One side plate of a scraper boom. Positions are in mm along the boom and square to it, from the lift pivot, whose tube is 70 outside. An 8 mm floor has its top face through (−140, 34), (770, 100) and (1785, 28). The head shaft, 70 thick here, lies at (−115, 210) in a housing with a 130 spigot. The spigot must slide 55 outward to tension the chains, and the shaft goes in from above with both housings off. Plates that carry the housing are held by M10 screws at (110, 155) and (168, 255). An auger trough of 182 inner radius is centred on (1785, 210). M16 screws for tie bars sit at 515, 980 and 1445, all 242 up. The lift acts 846 out, and a jam at the auger puts 8.4 kN on each side. 80 a year.

Everything meets this plate in one plane, so I cut it whole from 10 mm S355 by laser, and every hole is then true to the others. The worst bending is at the lift point: 8.4 kN × 939 mm = 7.9 kN m. The plate is 273 deep there, with 10 × 273² / 6 = 124,000 mm³, so it sees 63 MPa.

Its lower edge follows the floor 10 below the floor's underside, which leaves a ledge for the fillet weld. A 400 radius eases the crank.

At the head a 195 radius surrounds a slot 130.6 high. The spigot can slide 55 outward in it, and 22 inward. An 84 wide throat opens the slot upward, so the shaft drops in with its wheels already on.

The front end is cut to the trough's 182 radius, and a 50 radius lug carries the pivot tube.

The part in build123d (millimetres):

```python
"""Boom side."""

from functools import cache
from math import acos, atan2, cos, degrees, hypot, radians, sin
from build123d import *

CLEAR = {6: 6.6, 8: 9, 10: 11, 12: 13.5, 16: 17.5, 20: 22, 24: 26}  # ISO 273 medium
WELD_GAP = 0.4


def polar(radius, angle, centre=(0, 0)):
    return centre[0] + radius * cos(radians(angle)), centre[1] + radius * sin(radians(angle))


def grid(xs, ys):
    return [(x, y) for x in xs for y in ys]


BOOM_BUSH = (50, 60)
BOOM_T = 10
BOOM_TOP = 350
HEAD_R = 195
CHAIN_PITCH = 50
CHAIN_RUN = 38
HEAD = (-115, 210)
AUGER = (HEAD[0] + CHAIN_RUN * CHAIN_PITCH, HEAD[1])
SHROUD_R = 182
FLOOR_T = 8
SKIRT = 10
FLOOR = [(-140, 34), (770, 100), (AUGER[0], AUGER[1] - SHROUD_R)]  # its upper face
TIE_BARS = grid((515, 980, 1445), (242,))
TAKE_UP_TRAVEL = 55
THROAT_U = 22
TAKE_UP_BOLTS = [(110, 155), (168, 255)]
HEAD_SEAT = 130


def shape(*corners):
    """A closed outline; a third number rounds that corner."""
    with BuildSketch() as sketch:
        Polygon(*[corner[:2] for corner in corners], align=None)
        for x, y, radius in (corner for corner in corners if len(corner) == 3):
            fillet(sketch.vertices().sort_by_distance((x, y, 0))[0], radius)
    return sketch.sketch


def oblong(x0, y0, x1, y1, radius=0):
    return shape(*[(x, y, radius) if radius else (x, y) for x, y in ((x0, y0), (x1, y0), (x1, y1), (x0, y1))])


def eye_on(centre, radius, first, second):
    """A lug: a round end, with straight flanks down to two points that follow it anticlockwise."""
    def touch(point, turn):
        dx, dy = point[0] - centre[0], point[1] - centre[1]
        return polar(radius, degrees(atan2(dy, dx) + turn * acos(radius / hypot(dx, dy))), centre)
    with BuildSketch() as sketch:
        with BuildLine():
            flanks = Polyline(touch(first, -1), first, second, touch(second, 1))
            TangentArc(flanks @ 1, flanks @ 0, tangent=flanks % 1)
        make_face()
    return sketch.sketch


def pierce(points, diameter):
    """Round holes in the open sketch."""
    with Locations(*points):
        Circle(diameter / 2, mode=Mode.SUBTRACT)


CENTRE = [(0, 0)]


def floor_at(u, below=0):
    """A point on the floor's upper face, or so far below it."""
    a, b = FLOOR[:2] if u < FLOOR[1][0] else FLOOR[1:]
    slope = (b[1] - a[1]) / (b[0] - a[0])
    return u, a[1] + slope * (u - a[0]) - below * hypot(1, slope)


@cache
def make_boom_side():
    under = FLOOR_T + SKIRT
    with BuildPart() as side:
        with BuildSketch():
            add(shape(floor_at(HEAD[0], under), (*floor_at(FLOOR[1][0], under), 400), floor_at(AUGER[0], under), (AUGER[0], BOOM_TOP), (HEAD[0], BOOM_TOP)))
            with Locations(HEAD):
                Circle(HEAD_R)
            add(eye_on((0, 0), 50, (85, 60), (-95, 50)))
            with Locations((HEAD[0] + (THROAT_U - TAKE_UP_TRAVEL) / 2, HEAD[1])):  # the head housing's spigot slides here
                SlotCenterToCenter(THROAT_U + TAKE_UP_TRAVEL, HEAD_SEAT + 0.6, mode=Mode.SUBTRACT)
            add(oblong(HEAD[0] + THROAT_U - 42, HEAD[1], HEAD[0] + THROAT_U + 42, 450), mode=Mode.SUBTRACT)  # the head shaft drops in here
            add(oblong(HEAD[0], BOOM_TOP, 200, 450), mode=Mode.SUBTRACT)
            pierce([AUGER], 2 * SHROUD_R)
            pierce(CENTRE, BOOM_BUSH[0] + 20 + WELD_GAP)
            pierce(TIE_BARS, CLEAR[16])
            pierce(TAKE_UP_BOLTS, 10)
        extrude(amount=BOOM_T)
    return side.part


result = make_boom_side()
```
